A robot's laser scanner looks out through a horizontal slot in a white shell. The shell slides on from the front, past the scanner, so it has a channel cut through the slot's floor and back. This part closes that channel behind the scanner.

Datum: robot axis at the level of the slot's floor, front −y, millimetres.

- Scanner turret: 54 across, at (0,−208). It must not be touched.
- Channel: half width 30 at y −208, widening by 3° a side toward the rear.
- The slot's back wall stands at y −55. Within the channel the ceiling ends at y −66, where it is 23 above the datum.
- Two M3 posts from below, at (14,−160) and (−14,−90), which end 2 below the datum.
- The shell's position scatters by about 1 mm, and it must slide past.
- Seen from outside, so it should match the shell.
- 1,000 a year, no load but a cleaning cloth.

Floor and back are two flat faces at a right angle, so one folded sheet does the job without a mould. I use 2 mm aluminium, laser-cut and powder coated white.

The sides taper with the channel and keep 1.2 mm clear of it, a little more than the shell's scatter. Because both widen to the rear, the shell slides off forward and the gap opens at once instead of rubbing.

The floor runs from y −190 to the fold. A 57 mm arc about the scanner's axis is cut out of its front edge, which leaves 1.5 mm round the turret. The back leg's outer face lies at y −55, level with the slot's back wall. Under the ceiling's end, at y −66, it would stand 11 mm ahead of that wall, and from an angle one would look past its side edges into the robot. Where it stands now, the channel has no ceiling for the last 9 mm in front of it. The leg therefore rises 28 mm, 5 mm higher than the ceiling's end, and this strip shows only to an eye lower than the slot and far to one side. Two 3.4 mm holes, set diagonally, take the screws and keep the sheet from turning.

The model, in CadQuery:

```python
"""Slot filler. It closes the slot's floor and back behind the lidar."""

import math
import cadquery as cq

SHUT_OFF = 3  # the lean of an opening's edge along which a mould's halves shut on each other
SLOT_FLOOR = 219
SLOT_CEILING = 244
LIDAR_Y, LIDAR_D, LIDAR_PLAY = -208, 54, 3
FILLER_T, FILLER_PLAY, FILLER_Y, FILLER_POSTS = 2, 1.2, (-190, -55), [(14, -160), (-14, -90)]  # its back is level with the slot's back wall
CLEAR = {3: 3.4, 4: 4.5, 5: 5.5, 6: 6.6, 8: 9}


def flange(root, width, height, t, r):
    """A right-angle bend of inside radius t, and its leg. root: the middle of the sheet's edge on the inside of the bend; height counts from there."""
    s = math.sqrt(0.5)
    return (
        cq.Workplane("YZ", origin=root)
        .moveTo(0, -t)
        .threePointArc((2 * t * s, t - 2 * t * s), (2 * t, t))
        .lineTo(2 * t, height)
        .lineTo(t, height)
        .lineTo(t, t)
        .threePointArc((t * s, t - t * s), (0, 0))
        .close()
        .extrude(width / 2, both=True)
        .edges("|Y").edges(">Z")
        .fillet(r)
    )


def way_half(y):
    """Half the width of the lidar's way at y."""
    return LIDAR_D / 2 + LIDAR_PLAY + (y - LIDAR_Y) * math.tan(math.radians(SHUT_OFF))


t, (front, back) = FILLER_T, FILLER_Y
edge = [(way_half(y) - FILLER_PLAY, y) for y in (front, back - 2 * t)]
filler = (
    cq.Workplane("XY")
    .polyline(edge + [(-x, y) for x, y in edge[::-1]])
    .close()
    .extrude(-t)
    .cut(cq.Workplane("XY").center(0, LIDAR_Y).circle((LIDAR_D + LIDAR_PLAY) / 2).extrude(-t))
    .cut(cq.Workplane("XY").pushPoints(FILLER_POSTS).circle(CLEAR[3] / 2).extrude(-t))
)
# The leg stands behind the ceiling's end and rises past it, so that no gap shows between them from ahead
filler = filler.union(flange((0, back - 2 * t, 0), 2 * edge[1][0], SLOT_CEILING - SLOT_FLOOR + 3, t, 2))

result = filler
```
